A generator stands behind the mower's engine, and people reach over it to refuel. It needs a cover that keeps off falling clippings and hands from above, and lets its heat out.

Datum: the generator's upright axis, and the top of the stand beneath it. The generator is 140 mm across and 118 mm high. For belt tension it can shift 16 mm forward or back. Its plug points forward, and the lead must stay reachable.

The stand is a channel, 290 mm wide outside. Each side wall offers two M6 threads, 28 mm below the top, 60 mm ahead of the axis and 60 mm behind it. Engine parts begin 115 mm ahead of the axis. The fuel tank's front lies 124 mm behind it, and the whole deck rises past that tank.

The engine shakes everything at 38 Hz. Nothing may ring or crack. 300 a year.

The hood is a single laser-cut sheet with three folds: two sides and a back, hung from a flat top. The front stays open for the plug and its lead, and no corner needs welding.

The sides stand 290 mm apart inside, so they fit over the stand, and reach 41 mm below its top to take four screws. The top's underside is 130 mm up, 12 mm above the generator. The back's inner face is 93 mm behind the axis; the generator needs 70 + 16 = 86. Outside it is at 96 mm, 28 mm clear of the tank. The front edge is 84 mm ahead, short of the engine. The back ends 30 mm above the stand.

Each side has sixteen slots of 44 × 7 mm, too narrow for a finger to reach the generator. Together they open about 95 cm².

S235 sheet of 3 mm keeps the hood stiff. I estimate that it sways at 58 Hz, above the engine's 38, to be tested.

The part in build123d (millimetres):

```python
"""Generator hood. The generator's axis stands at x = 0, y = 260, with the engine toward -y; z = 0 is the hood's top face, 133 above the top of the stand."""

import math
from build123d import *

DECK_Z = 196
STAND_H, STAND_HALF, STAND_FOOT, STAND_START, STAND_END = 59, 145, 186, -130, 345
ENGINE_Z = DECK_Z + STAND_H
HOOD_T, HOOD_START, HOOD_END, HOOD_TOP, HOOD_FOOT = 3, 176, 356, 388, 214
BELT_COVER_SCREW = 25
COVER_SCREW_Y = (STAND_START + BELT_COVER_SCREW, STAND_END - BELT_COVER_SCREW)
HOOD_SCREW_Y, HOOD_SCREW_Z = (200, COVER_SCREW_Y[1]), 227
CLEAR = {3: 3.4, 4: 4.5, 5: 5.5, 6: 6.6, 8: 9, 10: 11, 12: 13, 16: 17}


def rounded(points):
    """A closed outline through corners (u, v) or (u, v, radius)."""
    with BuildSketch() as outline:
        with BuildLine():
            for run in corner_runs([p[:2] for p in points], [p[2] if len(p) > 2 else 0 for p in points], True):
                Line(*run) if len(run) == 2 else ThreePointArc(*run)
        make_face()
    return outline.sketch


def corner_runs(points, radii, closed):
    """Lines (two points) and arcs (three) along a polyline with rounded corners."""
    points, corners = [Vector(p) for p in points], []
    for k, (p, r) in enumerate(zip(points, radii)):
        if not r:
            corners.append((p,))
            continue
        back, on = (points[k - 1] - p).normalized(), (points[(k + 1) % len(points)] - p).normalized()
        half = math.acos(back.dot(on)) / 2
        corners.append((p + back * r / math.tan(half), p + (back + on).normalized() * (r / math.sin(half) - r), p + on * r / math.tan(half)))
    lines = [(a[-1], b[0]) for a, b in zip(corners, corners[1:] + corners[:closed]) if (a[-1] - b[0]).length > 1e-6]
    return lines + [c for c in corners if len(c) == 3]


def folded(points, t):
    """Section of sheet, t thick to the left of a line through these corners, bent to an inside radius of t."""
    points = [Vector(p) for p in points]
    ways = [(b - a).normalized() for a, b in zip(points, points[1:])]
    lefts = [Vector(-w.Y, w.X) for w in ways]
    steps = [(a + b) * (t / (1 + a.dot(b))) for a, b in zip(lefts[:1] + lefts, lefts + lefts[-1:])]
    turns = [0, *(1 if a.cross(b).Z > 0 else -1 for a, b in zip(ways, ways[1:])), 0]
    near = [(p.X, p.Y, {0: 0, 1: 2 * t, -1: t}[turn]) for p, turn in zip(points, turns)]
    far = [((p + s).X, (p + s).Y, {0: 0, 1: t, -1: 2 * t}[turn]) for p, s, turn in zip(points, steps, turns)]
    return rounded(near + far[::-1])


half, bend = STAND_HALF + HOOD_T, 2 * HOOD_T
with BuildPart() as hood:
    with BuildSketch(Plane.XZ.offset(-HOOD_START)):
        add(folded([(half, HOOD_FOOT - HOOD_TOP), (half, 0), (-half, 0), (-half, HOOD_FOOT - HOOD_TOP)], HOOD_T))
    extrude(amount=HOOD_START - HOOD_END + bend)
    with BuildSketch(Plane.YZ):
        add(folded([(HOOD_END, ENGINE_Z + 30 - HOOD_TOP), (HOOD_END, 0), (HOOD_START, 0)], HOOD_T))
    extrude(amount=half - bend, both=True)
    with BuildSketch(Plane.YZ):
        with Locations(((HOOD_START + HOOD_END) / 2, -66)):
            with GridLocations(18, 52, 8, 2):
                SlotOverall(44, 7, rotation=90)
        with Locations(*[(y, HOOD_SCREW_Z - HOOD_TOP) for y in HOOD_SCREW_Y]):
            Circle(CLEAR[6] / 2)
    extrude(amount=STAND_FOOT, both=True, mode=Mode.SUBTRACT)

result = hood.part
```
